The lower arm of a desk lamp swings on this piece. Beyond a set lean the lamp would tip, so the joint must stop at 23.5 degrees each side of upright. The datum is the pivot axis and the parting plane.

- The arm is a 13 mm tube, threaded M13 x 1. It enters a neck in the parting plane by 7 mm, its end 18.5 mm from the pivot.
- The fixed half has 64 pointed face teeth, 60 degrees, between 22 and 25.6 mm diameter. Locked positions lie 5.6 degrees apart, the last at 22.5. Only the teeth may touch.
- A 4 mm dowel stands 7 mm out of the fixed half, 8 mm from the pivot and 90 degrees from the upright arm.
- An M6 screw passes through and presses on a 14 mm washer with 1.1 kN. Loosened, the halves part by 1.4 mm.
- Two 2.4 mm leads pass from joint to tube in a bought oval bush, 6.4 x 4 mm.

The set joint holds 5 N m. Yearly need: 1,500, among 9,000 halves of one outline.

The stop is what shapes this half. The dowel runs in a curved slot 5 mm wide, whose centre line sweeps 19.9 degrees each side. With the play at its round ends, the dowel stops the arm at 23.5 degrees, one degree past the last tooth, so that tooth can still seat.

The slot is 7.5 mm deep. That leaves 0.5 mm beyond the dowel's tip when the joint is tight, and the dowel is still over 5 mm in when the teeth are parted. The leads get their own chamber, a 200 degree sweep on the other side of the screw, so the dowel can't pinch them.

The piece is forged in brass CW617N, because the shared outline spreads the die over 9,000 a year, then machined and nickel plated. The screw's hole is 6.2 mm, a clear fit. Boss and rim stand back from the parting plane, which leaves the squeeze to the teeth. The neck swells to a 17.5 mm bead that keeps wall round the tube's thread.

CAD program (FreeCAD, mm):

```python
"""Shoulder front half."""

from math import asin, cos, degrees, radians, sin, tan

import FreeCAD as App
import Part
from FreeCAD import Vector

teeth = 64
tooth = 360 / teeth
dowel_d = 4
knuckle_d, knuckle_h, band_h, flat_d, forge_draft = 29, 11, 3, 17, 4
cap_d, cap_at, cap_step = 22, 9, 0.8  # the raised ring round the wing screw
neck_d, neck_length, lip_d = 15, 25.5, 16
bead_d, bead_at, bead_w, bead_root_d = 17.5, 22, 3, 16.5  # the neck swells straight to the bead, which leaves wall round its thread
rim_gap, neck_relief = 0.3, 0.5
chamber_d, chamber_depth, boss_d, boss_relief = 21, 6.5, 11, 0.25
teeth_bore, teeth_d, tooth_angle, tooth_crest = 22, 25.6, 60, 0.55  # pointed face teeth, which cannot land crest on crest
neck_thread = 13
pitch = 1
neck_thread_depth = 8.5
neck_bore, neck_floor = neck_thread - pitch, 15.5
passage_w, passage_h, passage_z, passage_end = 6.4, 4, -3.4, 9.5  # a closed oval takes the leads under rim and teeth
pivot_hole = 6.2
chamber_r, chamber_w = (chamber_d + boss_d) / 4, (chamber_d - boss_d) / 2
gap_ends = teeth_bore / 2 - 0.1, teeth_d / 2 + 0.1
gap_slope = degrees(asin(tan(radians(tooth / 4)) / tan(radians(tooth_angle / 2))))  # the roots aim at the centre, so the flanks bear all along
stop_lean, stop_at, slot_depth, half_chamber = 4 * tooth + 1, 90, 7.5, (170, 200)  # the chamber's start and sweep
slot_half = stop_lean - 2 * degrees(asin((chamber_w - dowel_d) / (4 * chamber_r)))

origin = Vector(0, 0, 0)
x_axis, y_axis, z_axis = Vector(1, 0, 0), Vector(0, 1, 0), Vector(0, 0, 1)


def tangent_arc(before, start, end):
    """An arc from start to end that carries on the line from before to start."""
    chord = end - start
    along = (start - before).normalize() + chord * (1 / chord.Length)
    middle = start + along * (chord.Length / along.dot(along))
    return Part.Arc(start, middle, end).toShape()


def knuckle_forging():
    """The dome and beaded neck that all halves share."""
    r = knuckle_d / 2
    points = [
        Vector(cap_d / 2 + 0.2, 0, -cap_at),
        Vector(cap_d / 2, 0, -cap_at - cap_step),
        Vector(flat_d / 2, 0, -knuckle_h),
        Vector(0, 0, -knuckle_h),
        Vector(0, 0, 0),
        Vector(r, 0, 0),
        Vector(r - band_h * tan(radians(forge_draft)), 0, -band_h),
    ]
    profile = Part.Wire([Part.makePolygon(points), tangent_arc(points[-2], points[-1], points[0])])
    dome = Part.Face(profile).revolve(origin, z_axis, 360)

    points = [
        Vector(bead_at + bead_w / 2, lip_d / 2, 0),
        Vector(neck_length, lip_d / 2, 0),
        Vector(neck_length, 0, 0),
        Vector(boss_d / 2 - 2, 0, 0),
        Vector(boss_d / 2, neck_d / 2, 0),
        Vector(r - 1, neck_d / 2, 0),
        Vector(bead_at - bead_w / 2, bead_root_d / 2, 0),
    ]
    bead = Part.Arc(points[-1], Vector(bead_at, bead_d / 2, 0), points[0]).toShape()
    profile = Part.Wire([Part.makePolygon(points), bead])
    neck = Part.Face(profile).revolve(origin, x_axis, 360).rotated(origin, x_axis, 90)  # seam on top
    return dome.fuse(neck)


def tooth_gap():  # a vee along +x, with the cutter's round ends
    w, (start, end) = tan(radians(tooth_angle / 2)), gap_ends
    half_cone = Part.makeCone(0, w, 1, origin, z_axis, 180)
    root = Vector(start, 0, 0)
    vee = Part.makePolygon([root, Vector(start, w, 1), Vector(start, -w, 1), root])
    gap = Part.Face(vee).extrude(Vector(end - start, 0, 0))
    gap = gap.fuse(half_cone.rotated(origin, z_axis, 90).translated(Vector(start, 0, 0)))
    gap = gap.fuse(half_cone.rotated(origin, z_axis, -90).translated(Vector(end, 0, 0)))
    return gap.removeSplitter().Solids[0].rotated(origin, y_axis, gap_slope)


def lead_passage():
    side, end = (passage_w - passage_h) / 2, passage_w / 2
    bottom, top = passage_z - passage_h / 2, passage_z + passage_h / 2
    a, b = Vector(neck_floor, -side, bottom), Vector(neck_floor, side, bottom)
    c, d = Vector(neck_floor, side, top), Vector(neck_floor, -side, top)
    oval = Part.Wire([
        Part.LineSegment(a, b).toShape(),
        Part.Arc(b, Vector(neck_floor, end, passage_z), c).toShape(),
        Part.LineSegment(c, d).toShape(),
        Part.Arc(d, Vector(neck_floor, -end, passage_z), a).toShape(),
    ])
    return Part.Face(oval).extrude(Vector(passage_end - neck_floor, 0, 0))


def knuckle_half():
    """All but the chamber and the pivot's hole."""
    gap = tooth_gap()
    # a quarter tooth off the neck, so that like halves mesh in a straight line
    gaps = [gap.rotated(origin, z_axis, tooth / 4 + i * tooth) for i in range(teeth)]
    body = knuckle_forging()
    # the rim, which hides the teeth, and room in the neck for the other half
    room = Part.makeCylinder(knuckle_d / 2 + neck_relief, knuckle_h, Vector(0, 0, -rim_gap / 2))
    body = body.cut(room.rotated(origin, z_axis, 180))  # seam away from the neck
    body = body.fuse(Part.makeCylinder(teeth_d / 2, band_h, Vector(0, 0, tooth_crest - band_h)))
    # the bosses stand clear, and a smooth lip keeps the leads off the teeth
    bore = Part.makeCylinder(teeth_bore / 2, knuckle_h, Vector(0, 0, -boss_relief))
    body = body.cut(bore.rotated(origin, z_axis, tooth / 4))  # seam in a gap
    body = body.cut(gaps)
    body = body.cut(
        Part.makeCylinder(neck_thread / 2, neck_thread_depth, Vector(neck_length - neck_thread_depth, 0, 0), x_axis)
    )
    body = body.cut(Part.makeCylinder(neck_bore / 2, neck_length - neck_floor, Vector(neck_floor, 0, 0), x_axis))
    return body.cut(lead_passage())


def arc_pocket(start, sweep, depth):
    def at(r, angle, along=0):
        a = radians(angle)
        return Vector(r * cos(a) - along * sin(a), r * sin(a) + along * cos(a), 0)

    middle, end = start + sweep / 2, start + sweep
    inner, outer = chamber_r - chamber_w / 2, chamber_r + chamber_w / 2
    outline = Part.Wire([
        Part.Arc(at(inner, start), at(inner, middle), at(inner, end)).toShape(),
        Part.Arc(at(inner, end), at(chamber_r, end, chamber_w / 2), at(outer, end)).toShape(),
        Part.Arc(at(outer, end), at(outer, middle), at(outer, start)).toShape(),
        Part.Arc(at(outer, start), at(chamber_r, start, -chamber_w / 2), at(inner, start)).toShape(),
    ])
    return Part.Face(outline).extrude(Vector(0, 0, -depth))


half = knuckle_half()
half = half.cut(arc_pocket(*half_chamber, chamber_depth))
half = half.cut(arc_pocket(stop_at - slot_half, 2 * slot_half, slot_depth))  # so deep that no other half closes on the dowel
half = half.cut(Part.makeCylinder(pivot_hole / 2, 2 * knuckle_h, Vector(0, 0, -2 * knuckle_h)))

result = half
Part.show(result)
```
